The rear of a tracked mower's frame has two upright 8 mm steel plates that carry the track drives, with their inner faces 868 mm apart. They are joined high up at the front, so their lower rear corners need tying together. Taking the sprockets' axis as datum, the gearboxes between the plates end 72 mm behind it, and the plates' straight rear edge stands 115 mm behind it, from 2 to 72 mm below. The tie must sit inside that space. Across a 30 degree bank the tracks can push it endwise with up to 1.8 kN. Mud and snow reach it from below.

This is a strut, so a closed section and square ends are all it needs. I saw it from 30 × 40 × 3 mm S235 box tube, 868 mm long, and weld it between the plates.

The 30 mm side lies fore and aft. That leaves 13 mm to share in the 43 mm between the gearboxes and the plates' rear edge: 5 mm clear of the gearboxes, and 8 mm of plate behind for the weld. The 40 mm side stands upright, where there is more room.

Strength isn't close. The section is about 370 mm², so 1.8 kN is 5 MPa, and it would take more than 50 kN to buckle or crush a strut of this length. What the section really gives is stiff corners where it meets the plates. It has no holes, and both ends are closed by the plates, so water stays out once it is welded and powder-coated.

CAD program (OpenSCAD, mm):

```openscad
// Cross tube. Ties the two drive plates together behind the gearboxes.
// The origin is the tube's middle, 92 mm behind the sprockets' axis and 42 mm below it; y runs to the rear and z up.

$fn = 96;

TUBE_WALL = 3;
BAR_W = 30;
BAR_H = 40;
PLATE_X = 434;

eps = 0.01;

module rounded_rectangle(w, h, r) {
    offset(r = r)
        square([w - 2 * r, h - 2 * r], center = true);
}

// Box tube along x, w wide along y.
module sawn(w, h, wall, start, end) {
    translate([start, 0, 0])
        rotate([90, 0, 90])
            difference() {
                linear_extrude(height = end - start)
                    rounded_rectangle(w, h, wall + 1);
                translate([0, 0, -eps])
                    linear_extrude(height = end - start + 2 * eps)
                        rounded_rectangle(w - 2 * wall, h - 2 * wall, 1);
            }
}

sawn(BAR_W, BAR_H, TUBE_WALL, -PLATE_X, PLATE_X);
```
